Last wheel of a toy's gear train, it turns the output shaft at a quarter of its pinion's speed and passes on 45 mN m when the track is blocked. From the gearbox datum, two bearing bushes face each other at 10.9 and 17.8 mm; between them the 3 mm shaft has a 4 mm seat from 13.1 to 17.3 mm with a flat 1.55 mm off the axis. The pinion, 10 mm away, has 10 teeth of module 0.4 with a profile shift of +0.35 and spans 14.7 to 17.75 mm, and a wheel of 6.26 mm tip radius turns on that same axis just below it, from 12.9 mm. The box is greased and leaves 9 mm of radius; two go in each of 100,000 toys a year.

A quarter of the speed of 10 teeth means 40 teeth, with a shift of −0.35 to keep the 10 mm centres. Acetal is moulded to size and runs well in grease.

The toothed rim spans 15.05 to 17.45 mm. That is 0.35 mm above the neighbouring wheel and inside the pinion's length. The hub is 6.8 mm across, which passes the neighbour's tips by 0.34 mm, and runs from 11.0 to 17.7 mm. With 0.1 mm left at each bush, the hub also locates the shaft endways.

The bore is 3.98 mm on the 4 mm seat, a light press, and steps down to 3 mm at the seat's shoulder, so the gear stops at the right height. The flat carries the torque: about 3 × 45 / (4.2 × 1.26²) = 20 MPa at its edge.

Both faces are recessed by 0.5 mm, which evens the wall and hides the gate.

The model, in FreeCAD:

```python
"""Output gear. Pressed lightly onto its seat, up to the step in its bore; the flat carries the torque."""

import FreeCAD as App
import Part
from FreeCAD import Vector
import math

DRAFT = 0.6
UP, DOWN = Vector(0, 0, 1), Vector(0, 0, -1)
SEAT_GRIP = 0.005  # of the diameter, for oiled bushes and the output gear, which shoulders and a flat hold
SHAFT_D = 3
MODULE, SHIFT, TIP_CUT, BACKLASH = 0.4, 0.35, 0.1, 0.06  # the pinions' tips are cut back, so that they keep a land
STAGES = [(8, 26), (9, 30), (10, 40)]  # 43.3 to 1
WHEEL_BANDS = [(11.05, 12.55), (12.9, 14.7), (15.05, 17.45)]
GEAR_RECESS = 0.5
BUSH_L = 4
INNER_BUSH_Z, OUTER_BUSH_Z = 6.9, 17.8
SEAT_D = 4
SEAT_FLAT = 1.55
SEAT_Z0 = 13.1
OUTPUT_HUB_D = 6.8


def polar(r, angle):
    return Vector(r * math.cos(math.radians(angle)), r * math.sin(math.radians(angle)), 0)


def post(z, d, length, way=UP, draft=0.0):
    """A round post or hole of diameter d at its start, which narrows by draft along its way."""
    at = Vector(0, 0, z)
    if draft:
        return Part.makeCone(d / 2, d / 2 - length * math.tan(math.radians(draft)), length, at, way)
    return Part.makeCylinder(d / 2, length, at, way)


def mouth(z, d, way=UP, size=0.3):
    """The lead-in chamfer of a hole."""
    return post(z, d + 2 * size, size + 0.05, way, 45)


def gear_outline(teeth, shift):
    """Involute teeth of 20 degrees, the first on +X."""
    pressure = math.radians(20)
    pitch = MODULE * teeth / 2
    base = pitch * math.cos(pressure)
    tip = pitch + MODULE * (1 + shift - TIP_CUT * (shift > 0))
    root = pitch - MODULE * (1.25 - shift)

    def involute(r):
        a = math.acos(min(1.0, base / r))
        return math.degrees(math.tan(a) - a)

    def half(r):
        thickness = MODULE * (math.pi / 2 + 2 * shift * math.tan(pressure)) - BACKLASH / 2
        return math.degrees(thickness / 2 / pitch) + involute(pitch) - involute(r)

    foot = max(base, root)
    flank, edges = (foot, (2 * foot + tip) / 3, tip), []
    for k in range(teeth):
        at = 360 * k / teeth
        rise = [polar(r, at - half(r)) for r in flank]
        fall = [polar(r, at + half(r)) for r in reversed(flank)]
        start, end = polar(root, at - half(foot)), polar(root, at + half(foot))
        onward = polar(root, at + 360 / teeth - half(foot))
        if root < base:
            edges.append(Part.makeLine(start, rise[0]))
        edges.append(Part.Arc(*rise).toShape())
        edges.append(Part.makeLine(rise[2], fall[0]))
        edges.append(Part.Arc(*fall).toShape())
        if root < base:
            edges.append(Part.makeLine(fall[2], end))
        edges.append(Part.makeLine(end, onward))
    return Part.Face(Part.Wire(edges))


OUTPUT_HUB = (INNER_BUSH_Z + BUSH_L + 0.1, OUTER_BUSH_Z - 0.1)

(z0, z1), bore = WHEEL_BANDS[2], SEAT_D * (1 - SEAT_GRIP)

outline = gear_outline(STAGES[2][1], -SHIFT)
outline.translate(Vector(0, 0, z0))
gear = outline.extrude(Vector(0, 0, z1 - z0))
for z, way in ((z0, UP), (z1, DOWN)):
    gear = gear.cut(post(z, 12, GEAR_RECESS, way))

hub = post(z0 + 1, OUTPUT_HUB_D, z0 + 1 - OUTPUT_HUB[0], DOWN, DRAFT)
hub = hub.fuse(post(z0 + 1, OUTPUT_HUB_D, OUTPUT_HUB[1] - z0 - 1))
gear = gear.fuse(hub).removeSplitter()

seat = post(SEAT_Z0, bore, 6).common(Part.makeBox(5 + SEAT_FLAT, 10, 10, Vector(-5, -5, SEAT_Z0 - 1)))
for hole in (post(OUTPUT_HUB[0], SHAFT_D, 3), seat, mouth(OUTPUT_HUB[1], bore, DOWN)):
    gear = gear.cut(hole)

result = gear.removeSplitter()
Part.show(result)
```
